Design the rotating shaft of a robot joint's motor. It drives a strain wave gear at one end and carries a brake at the other. Distances run from the outer face of the gear's wave generator.

- 0 to 16: wave generator, bore 22, with a 3 mm key; it must be held axially.
- 17 to 21: lip seal on Ø25.
- 23.5 to 30.5: bearing 6805 (25 × 37 × 7), free to float in its housing.
- 33.5 to 63.5: rotor, bore 47, put on from the brake's end.
- 65.8 to 72.8: bearing 6805, which takes up to 270 N of thrust both ways.
- 76 to 86: brake hub, bore 22, driven by a 3 mm radial pin and bonded against a shoulder of the shaft.
- A Ø15 tube passes through the middle and turns at another speed.
- About 5 N m at the peak, 3,560 rpm.
- Two in each arm, 2,000 a year.

The tube through the middle sets the bore: Ø16 leaves 0.5 mm all round. The Ø22 nose then has a 3 mm wall, and 1.2 mm under the keyseat. At 5 N m the plain nose sees under 4 MPa, so the thin wall is acceptable.

The shaft is turned from 42CrMo4, whose surface can be hardened where the seal runs; journals and seal track are ground. Diameters step down from the rotor seat toward both ends, so each part slides on from its own side. The seal needs help: the step from Ø22 to Ø25 has only a 0.2 mm chamfer, which can cut its lip. Before the key is fitted, a tapered sleeve, bore 22.1 and Ø25.1 at its thick end, is pushed over the nose against the step, and the seal goes on over it. The rotor seat is 0.03 mm under size on the radius for adhesive, and a small collar stops the rotor.

The rear bearing sits between a shoulder and a circlip, since it takes thrust both ways. A second circlip holds the wave generator on the nose.

The brake's pin enters a slot that is open at the shaft's end, so the hub can be slid on with its pin already fitted.

CAD program (CadQuery, mm):

```python
"""Large motor shaft. z runs toward the brake; the wave generator's outer face, from which the brief measures, lies at z = -31."""

import cadquery as cq

SHOULDER_OFFSET = 197
FIT = 0.005
SLIP = 0.02
BOND = 0.03
LEAD = 0.4  # lead-in chamfer
SHIM = 0.2

# Arm core
bearing = (25, 37, 7)
race = 14.4
seal = (25, 32, 4)
spring = (30, 36.5, 1.5)
keeper_thick, keeper_clip = 2.66, (23.9, 1.2)
nose, bore = 11, 8
clip = (21, 1.2)
key = (3, 10, 1.8)
drive_pin = (3, 12)
floor = 5.5
disc = (25.5, 3.5)

CAM_HUB = 2
TAIL_LENGTH = 10

# Large coupling, end, shell, gear and motor
coupling_gap = 8
retainer = 8
port, rear = 109, 39
cup, spline = 23.8, (55, 14)
stack, coil, rotor_bore = 26, 5.5, 23.5
OVERHANG = 2
COIL_ROOM = 3
hub_seat = 19

# Heights of the stack
out = SHOULDER_OFFSET - port - coupling_gap  # output end to port axis
z_roller = -out + retainer
z_cup = z_roller + hub_seat + SHIM
z_spline = z_cup + cup
z_adapter = z_spline + spline[1]
z_shoulder = z_adapter + seal[2] + 2
z_front = z_shoulder + spring[2]
z_stator = rear - COIL_ROOM - coil - stack
z_back = rear + floor - bearing[2] - keeper_thick
z_hub = floor + 0.5
z_spring = z_hub + disc[1]
z_drive_pin = z_spring + drive_pin[0] / 2 + 1

# Nose for the wave generator, front journal, rotor seat, rear journal, tail for the brake.
nose_r, journal, shoulder = nose + FIT, bearing[0] / 2 + FIT, race - 0.2
flange_r, seat_r, tail_r = rotor_bore + 1.2, rotor_bore - BOND, nose - SLIP
low = z_spline - CAM_HUB - clip[1] - 1.5
rotor = z_stator - OVERHANG
rotor_end = rotor + stack + 2 * OVERHANG
tail = rear + z_hub
top = tail + TAIL_LENGTH

shaft = (
    cq.Workplane("XZ")
    .polyline([
        (bore, low),
        (nose_r - 0.3, low), (nose_r, low + 0.3),
        (nose_r, z_adapter),
        (journal - 0.2, z_adapter), (journal, z_adapter + 0.2),
        (journal, z_front + bearing[2]),
        (shoulder, z_front + bearing[2]),
        (shoulder, rotor - 1),
        (flange_r, rotor - 1),
        (flange_r, rotor),
        (seat_r, rotor),
        (seat_r, rotor_end - LEAD), (seat_r - LEAD, rotor_end),
        (shoulder, rotor_end),
        (shoulder, z_back),
        (journal, z_back),
        (journal, tail - 0.1), (journal - 0.1, tail),
        (tail_r, tail),
        (tail_r, top - 0.3), (tail_r - 0.3, top),
        (bore, top),
    ])
    .close()
    .revolve(360, (0, 0), (0, 1))
)

# DIN 471 grooves before the wave generator and behind a clamped rear bearing: from, radius of the bottom and of the shaft.
width = clip[1] + 0.1
for z, r, over in [
    (z_spline - CAM_HUB - width, clip[0] / 2, nose_r),
    (z_back + bearing[2], keeper_clip[0] / 2, journal),
]:
    groove = cq.Workplane("XY", origin=(0, 0, z)).circle(over + 1).circle(r).extrude(width)
    shaft = shaft.cut(groove)

# The wave generator's keyseat, and the open slot for the brake hub's drive pin: the heights of their ends' centres, width and depth.
key_height = (z_spline - CAM_HUB + z_adapter) / 2
key_reach = (key[1] - key[0]) / 2
for start, end, across, depth in [
    (key_height - key_reach, key_height + key_reach, key[0], key[2]),
    (rear + z_drive_pin - 0.5, top + 1, drive_pin[0] + SLIP, nose - bore + 0.5),
]:
    side = cq.Plane(origin=(nose - depth, 0, (start + end) / 2), xDir=(0, 0, 1), normal=(1, 0, 0))
    slot = cq.Workplane(side).slot2D(end - start + across, across).extrude(depth + 1)
    shaft = shaft.cut(slot)

result = shaft
```
